- Job: close the open side of a lined stator slot, so that no wire touches the tooth tips or escapes toward the rotor.
- Tooth tips: underside 18.5 mm from the motor's axis, with a 1.8 mm mouth between them.
- Slot liner: a U of film, open at the mouth. Between its legs there is 2.6 mm at 18.6 mm from the axis, and each leg leans outward by 10°. It is 54 mm long, 2 mm proud of the stack at each end.
- Coil: 78 wires, 19 mm², pressing toward the mouth; the lined slot holds about 29 mm².
- It is pushed in lengthwise together with the coil.
- 325 V supply bus, winding at 130 °C, varnished.
- Yearly need: 18,000.

A flat strip would close the mouth but leave a bare path round its edges to the steel. The wedge is therefore a cap. Its top spans the 1.8 mm mouth, and its flanks reach 2.5 mm down inside the liner's legs, so a wire meets overlapping film at both corners.

It is polyester film 0.25 mm thick, faced with aramid paper for class F heat. A steel-rule die cuts the strip, and hot creasing sets the two bends. Their 0.3 mm inside radius avoids a sharp fold in the film.

The thin section leaves about 28 mm² for the coil's 19 mm². The flanks follow the legs' 10° lean, so the coil presses them against the liner. The length matches the liner's 54 mm, which carries the overlap out past both ends of the stack.

CAD program (CadQuery, mm):

```python
"""Slot wedge."""

import math
import cadquery as cq

SLOTS = 18
SLOT_PITCH = 360 / SLOTS
LAMINATIONS, LAMINATION_T = 100, 0.5
STACK_L = LAMINATIONS * LAMINATION_T
TOOTH_W = 3.2
SLOT_TOP = 18.5
FILM_T, LINER_CUFF, SLOT_PLAY = 0.25, 2, 0.11  # the play takes up the sheets' stagger, and fills with varnish
LINER_TOP, LINER_INSIDE = SLOT_TOP + SLOT_PLAY, SLOT_PLAY + FILM_T  # the liner runs up under the tooth tips
WEDGE_LAP, WEDGE_BEND_R = 2.5, 0.3  # the wedge is a cap, whose flanks lie this far down inside the liner
LINER_L = STACK_L + 2 * LINER_CUFF


def slot_half_width(x, inset=0):
    """Half the slot at x from the axis, between teeth with parallel sides."""
    half = math.radians(SLOT_PITCH / 2)
    return x * math.tan(half) - (TOOTH_W / 2 + inset) / math.cos(half)


def slot_room(top, inset, corner):
    """The slot on +x, from top outward to the wedge's lap, less a lining of that thickness."""
    end = LINER_TOP + WEDGE_LAP
    corners = [(x, side * slot_half_width(x, inset)) for x, side in ((end, 1), (top, 1), (top, -1), (end, -1))]
    return (
        cq.Workplane("XY")
        .polyline(corners)
        .close()
        .extrude(LINER_L)
        .edges("|Z")
        .edges("<X")
        .fillet(corner)
    )


wedge = slot_room(LINER_TOP, LINER_INSIDE, WEDGE_BEND_R + FILM_T).cut(
    slot_room(LINER_TOP + FILM_T, LINER_INSIDE + FILM_T, WEDGE_BEND_R)
)

result = wedge
```
